Carries the sliding lid catch under the release button of a pool robot.

- Datum: button axis, at the lower faces of two deck bosses that stand 23 mm left and right and take 2.9 mm screws. Forward is toward the lid.
- Catch: slides on a plane 7 mm below the datum. It is 26 mm wide, 4 mm thick and reaches from 20.5 mm behind to 18.5 mm ahead, then a 12 mm wide nose. It moves back 4 mm. Two slots, 3 mm wide, run through it 8 mm left and right, for the legs and whatever backs them. They end 12.8 mm ahead of the axis; their rear ends slope, from 5.3 mm ahead at the underside to 2.9 mm on top. A 6.2 mm wide opening, from 3.1 mm behind the axis to 7.1 mm ahead, clears the button's spring. Two ribs of the deck, 18.5 mm ahead and behind, reach 2.7 and 2.4 mm below the datum and keep the catch down.
- Catch spring: 4.5 mm across, its fixed end 25.1 mm behind the axis.
- Button: travels 6.5 mm, and its 33.6 mm flange must stop level with the datum. Two legs, 1.9 mm wide, stand 8 mm left and right, front faces 5.5 mm ahead. At rest they end 4 mm below the datum. The catch pushes them forward with about 5 N.
- Button spring: 5.5 mm outside, 4.5 mm inside, standing on the sliding plane.
- Flooded with pool water; 100,000 a year.

One moulded tray can guide the catch, seat both springs and stop the button. PC-ABS is tough enough for a stop that a thumb hits. Floor and walls are about 2 mm, and the catch has 0.3 mm of play on each side.

Pressed fully, the button's legs reach 10.5 mm below the datum, while the sliding plane is at 7 mm. So two slots, 3.2 × 6 mm, let them through the floor. Just ahead of each slot stands a 2.2 × 2.6 mm post. It takes the catch's thrust, which would otherwise tilt the button and make it stick.

The button's flange lands on the housing's upper face. Two ears, 56 mm over all, are there for the screws. Each has a 3.2 mm hole through its full 2 mm, 23 mm from the button's axis; without it, the 2.9 mm screws couldn't reach the deck's bosses. A 4 mm spigot, 4 mm high, centres the button's spring.

The front wall opens 12.6 mm wide for the nose, with sides leaning 4° where the mould halves shut. A shallow round-bottomed groove runs round the floor, so the corner is rounded without lifting the catch's square edges.

CAD program (build123d, mm):

```python
"""Catch housing, drawn at its place in the robot: the brief's datum is at (0, -15.5, 217), z is up and +y is forward."""

import math
from build123d import *

THIN = 2.0
DRAFT = 1.0
SHUT_OFF = 4
ROOT = 0.8  # half of it rounds the bottom edges of the groove
RELIEF = (1, 0.45)  # width and depth of the round-bottomed groove in a corner that another piece fills
BIG, SMALL = 3.5, 2.9
CLEAR = {BIG: 3.9, SMALL: 3.2}
BUTTON_Y = -15.5
BUTTON_STOP = 225
BUTTON_TRAVEL = 6.5
CAM_Y = -12
BACKING, BACKING_Y = (2.2, 2.6), CAM_Y + 2.2  # posts just ahead of the button's legs
CATCH_Z = BUTTON_STOP - 15
CATCH_W = 26
CATCH_Y = (-36, 3)
NOSE_W = 12
CAM_X = 8
SPRING_Y = (-40.6, -24)
RETURN_D = 5.5
RETURN_WIRE = 0.5
LATCH_SCREWS, LATCH_Z = [(-23, BUTTON_Y), (23, BUTTON_Y)], BUTTON_STOP - 1.5 - BUTTON_TRAVEL
CUT = Mode.SUBTRACT


def tan(angle):
    return math.tan(math.radians(angle))


def rect(w, h, r=0, x=0, y=0):
    return [(x - w / 2, y - h / 2, r), (x + w / 2, y - h / 2, r), (x + w / 2, y + h / 2, r), (x - w / 2, y + h / 2, r)]


def pair(shape):
    return [shape, shape.mirror(Plane.YZ)]


def outline(corners, inset=0, z=0):
    """A closed line through corners (x, y, radius), counter-clockwise, moved inward by inset."""
    points, runs = [Vector(c[0], c[1], z) for c in corners], []
    for k, (p, c) in enumerate(zip(points, corners)):
        a, b = (p - points[k - 1]).normalized(), (points[(k + 1) % len(points)] - p).normalized()
        turn = math.atan2(a.cross(b).Z, a.dot(b))
        p += Vector(-a.Y - b.Y, a.X + b.X).normalized() * (inset / math.cos(turn / 2))
        if len(c) > 2 and c[2]:
            r = max(c[2] - inset * math.copysign(1, turn), 0.3)
            leg = r * abs(math.tan(turn / 2))
            runs.append((p - a * leg, p + (b - a).normalized() * r * (1 / math.cos(turn / 2) - 1), p + b * leg))
        else:
            runs.append((p,))
    edges = []
    for run, following in zip(runs, runs[1:] + runs[:1]):
        if len(run) == 3:
            edges.append(Edge.make_three_point_arc(*run))
        if (following[0] - run[-1]).length > 1e-6:
            edges.append(Edge.make_line(run[-1], following[0]))
    return Wire(edges)


def lofted(*wires):
    return Solid.make_loft(list(wires), ruled=True)


def stepped(corners, *levels, on=Plane.XY):
    """A solid through one outline at levels (z, inset)."""
    return on * lofted(*(outline(corners, inset, z) for z, inset in levels))


def prism(corners, z0, z1, draft=0, inset=0, on=Plane.XY):
    """An outline at z0, drawn to z1; it narrows on the way by the draft."""
    if draft:
        return stepped(corners, (z0, inset), (z1, inset + abs(z1 - z0) * tan(draft)), on=on)
    return on * Solid.extrude(Face(outline(corners, inset, z0)), (0, 0, z1 - z0))


def turned(*profile, at=(0, 0), on=Plane.XY):
    """A profile (r, z), revolved."""
    face = Face(Wire.make_polygon([(r, 0, z) for r, z in profile]))
    return on * Solid.revolve(face, 360, Axis.Z).moved(Pos(*at))


def rod(at, d, z0, z1, draft=0, on=Plane.XY):
    """A round of diameter d at z0, which narrows toward z1 by the draft."""
    return turned((0, z0), (d / 2, z0), (d / 2 - abs(z1 - z0) * tan(draft), z1), (0, z1), at=at, on=on)


def at_level(edges, z):
    """Those of the edges that lie flat at height z."""
    return edges.filter_by(lambda edge: all(abs((edge @ f).Z - z) < 0.01 for f in (0, 0.4, 1)))


def rounded(solid, z, r):
    """The solid with its edges at height z rounded."""
    return solid.fillet(r, at_level(solid.edges(), z))


def catch_room():
    return rect(CATCH_W + 0.6, CATCH_Y[1] - SPRING_Y[0], 0.8, 0, (CATCH_Y[1] + SPRING_Y[0]) / 2)


with BuildPart() as housing:
    add(prism(catch_room(), CATCH_Z - THIN, LATCH_Z, -DRAFT, 0.1 - THIN))
    add(prism(rect(56, 10, 4.5, 0, BUTTON_Y), LATCH_Z - THIN, LATCH_Z))
    add([prism(catch_room(), CATCH_Z, LATCH_Z, -0.6), prism(rect(NOSE_W + 0.6, 10, 0, 0, CATCH_Y[1]), CATCH_Z, LATCH_Z, -SHUT_OFF)], mode=CUT)
    add([prism(rect(3.2, 6, 0, s * CAM_X, BACKING_Y - 3), CATCH_Z - THIN, CATCH_Z) for s in (-1, 1)] + [rod(at, CLEAR[SMALL], LATCH_Z - THIN, LATCH_Z) for at in LATCH_SCREWS], mode=CUT)
    groove = prism(catch_room(), CATCH_Z, CATCH_Z - RELIEF[1]) - prism(catch_room(), CATCH_Z, CATCH_Z - RELIEF[1], inset=RELIEF[0])
    add(rounded(groove, CATCH_Z - RELIEF[1], ROOT / 2), mode=CUT)
    add(pair(prism(rect(*BACKING, 0, CAM_X, BACKING_Y + BACKING[1] / 2), CATCH_Z, LATCH_Z, DRAFT)))  # they take the catch's thrust, so that the button can't tilt and stick
    add(rod((0, BUTTON_Y), RETURN_D - 2 * RETURN_WIRE - 0.5, CATCH_Z, CATCH_Z + 4, 3))  # seats the button's spring

result = housing.part
```
